An encoder reads a small magnet on the rear end of a steel motor shaft. This part fixes the magnet there; 1,500 are needed each year.

Requirements, measured from the shaft's end face outward:

- Shaft: 10 mm across, with a 5 mm hole reamed 7 mm deep.
- Magnet: disc 6 × 2.5 mm, magnetised across; its outer face must stand at 4.5 mm, and the sensor chip's face is at 6.8 mm.
- The steel must not draw off the magnet's field, which should be 30 to 70 mT at the chip.
- The part turns at 1,500 rpm inside a fixed 14 mm hole, up to 100 °C.
- Both joints may be bonded.

Steel close behind the magnet would draw its field away from the chip, so the holder is brass, which is not magnetic and turns quickly from bar.

Its head is 4.5 mm long, which sets the magnet's face at the height asked and leaves 2.3 mm to the chip. The magnet lies flush in a seat 6.1 mm across and 2.5 mm deep, with 0.05 mm all round for glue. Behind it 2 mm of solid brass keeps the magnet off the shaft.

The head is 9 mm across: that gives the seat a wall of 1.45 mm and leaves 2.5 mm all round in the fixed hole. A stem of 4.95 mm, 6 mm long, is bonded into the shaft. The hole is 1 mm deeper, so the head seats on the shaft's end and excess glue has somewhere to go.

CAD program (build123d, mm):

```python
"""Magnet holder, built along z: z = 0 is the magnet's outer face, and the stem points to +z.

The shaft's end face, from which the brief measures, is at z = HOLDER_L, and outward is -z. The Z_ stations count from
a face at the motor's front, and serve only to give HOLDER_L.
"""

from build123d import *

BOND = 0.05  # glue gap on the diameter
EDGE = 0.2  # broken edges
LEAD_IN = 0.4
HOUSING_L = 20.5
FRONT_T = 5
REAR_LIP_T = 1.5
POST_H = 7.4
SHAFT_TAIL = 2
WAVE_WASHER_T = 0.25
WAVE_WASHER_H = 1
WAVE_WASHERS = 3  # nested behind the shaft's rear bearing, they help to set where the shaft ends
HOLDER_D = 9
STEM_D = 5
STEM_L = 6
MAGNET_T = 2.5
MAGNET_SEAT_D = 6.1
SENSOR_GAP = 2.3
SENSOR_SIZE = (3.9, 4.9, 1.6)
Z_HOUSING = -FRONT_T - HOUSING_L
Z_WASHER = Z_HOUSING + REAR_LIP_T
Z_REAR_BEARING = Z_WASHER + WAVE_WASHER_H + (WAVE_WASHERS - 1) * WAVE_WASHER_T
Z_SHAFT_END = Z_REAR_BEARING - SHAFT_TAIL
Z_BOARD_TOP = Z_HOUSING - POST_H
Z_MAGNET = Z_BOARD_TOP + SENSOR_SIZE[2] + SENSOR_GAP
HOLDER_L = Z_SHAFT_END - Z_MAGNET
HOLDER_OUTSIDE = [(STEM_D - BOND, HOLDER_L + STEM_L, LEAD_IN), (STEM_D - BOND, HOLDER_L), (HOLDER_D, HOLDER_L, EDGE), (HOLDER_D, 0, EDGE)]
MIN_Z = (Align.CENTER, Align.CENTER, Align.MIN)


def chamfered(corners):
    """The (radius, z) points of a closed outline, with its chamfers cut."""
    points = [Vector(c[0] / 2, c[1]) for c in corners]
    out = []
    for k, (here, corner) in enumerate(zip(points, corners)):
        if len(corner) == 2:
            out.append(here)
        else:
            out += [here + (other - here).normalized() * corner[2] for other in (points[k - 1], points[(k + 1) % len(points)])]
    return [(p.X, p.Y) for p in out]


def half_section(corners):
    with BuildSketch(Plane.XZ) as section:
        with BuildLine():
            Polyline(chamfered(corners), close=True)
        make_face()
    return section.sketch


with BuildPart() as holder:
    revolve(half_section([(0, HOLDER_L + STEM_L), *HOLDER_OUTSIDE, (0, 0)]), Axis.Z)
    Cylinder(MAGNET_SEAT_D / 2, MAGNET_T, align=MIN_Z, mode=Mode.SUBTRACT)

result = holder.part
```
